Under each of a heavy battery cabinet's four feet, something soft must stand between steel and floor.

Measured upward from the floor, on the foot's axis:

- A steel disc, 43 mm across, presses down at 14 mm.
- In the disc's middle a rivet head, 11 mm across, hangs down to 12 mm.
- A steel shell surrounds the pad, 46 mm across inside. Its edge, 50 mm across outside, ends at 2 mm and must not touch the floor.
- Load: 0.85 kN, for years.
- The foot may be turned with a spanner while it stands.
- Garage floors: water, dirt, drops of oil.
- 40,000 a year.

NBR grips a smooth floor and stands the oil that a garage floor may have on it. Natural rubber would swell.

The body fills the space under the disc: 14 mm high and 45.8 mm across, 0.1 mm clear of the shell all round. The shell therefore stops it from bulging under a lasting load. Below the disc the pressure is 850 / (π/4 × (43² - 16²)) = 0.7 N/mm², which is mild for rubber.

At the bottom a 2 mm sole widens to 50 mm. It lies under the shell's edge and keeps the steel off the floor.

A 16 mm bore leaves 2.5 mm round the rivet head, so the head never presses a hard spot into the rubber. The bore runs straight through, which needs only a plain core in the mould. The sole's lower edge is rounded to 0.8 mm.

The pad is pressed in a closed mould from a weighed charge and glued into the foot.

CAD program (build123d, mm):

```python
"""Foot pad."""

from build123d import *

SOLE_D = 50
SOLE_H = 2
CUP_D = 48
CUP_T = 1
DISC_Z = 14
PAD_BORE = 16  # clears the stem's rivet head


def profile(*points, plane=Plane.XZ):
    with BuildSketch(plane) as outline:
        Polygon(*points, align=None)
    return outline.sketch


def flat_at(part, z):
    """The largest level face of a part at height z."""
    return part.faces().filter_by(Plane.XY).filter_by(lambda f: abs(f.center().Z - z) < 0.01).sort_by(SortBy.AREA)[-1]


r, bore = CUP_D / 2 - CUP_T - 0.1, PAD_BORE / 2
with BuildPart() as part:
    revolve(profile((bore, 0), (SOLE_D / 2, 0), (SOLE_D / 2, SOLE_H), (r, SOLE_H), (r, DISC_Z), (bore, DISC_Z)))
    fillet(flat_at(part, 0).outer_wire().edges(), 0.8)

result = part.part
```
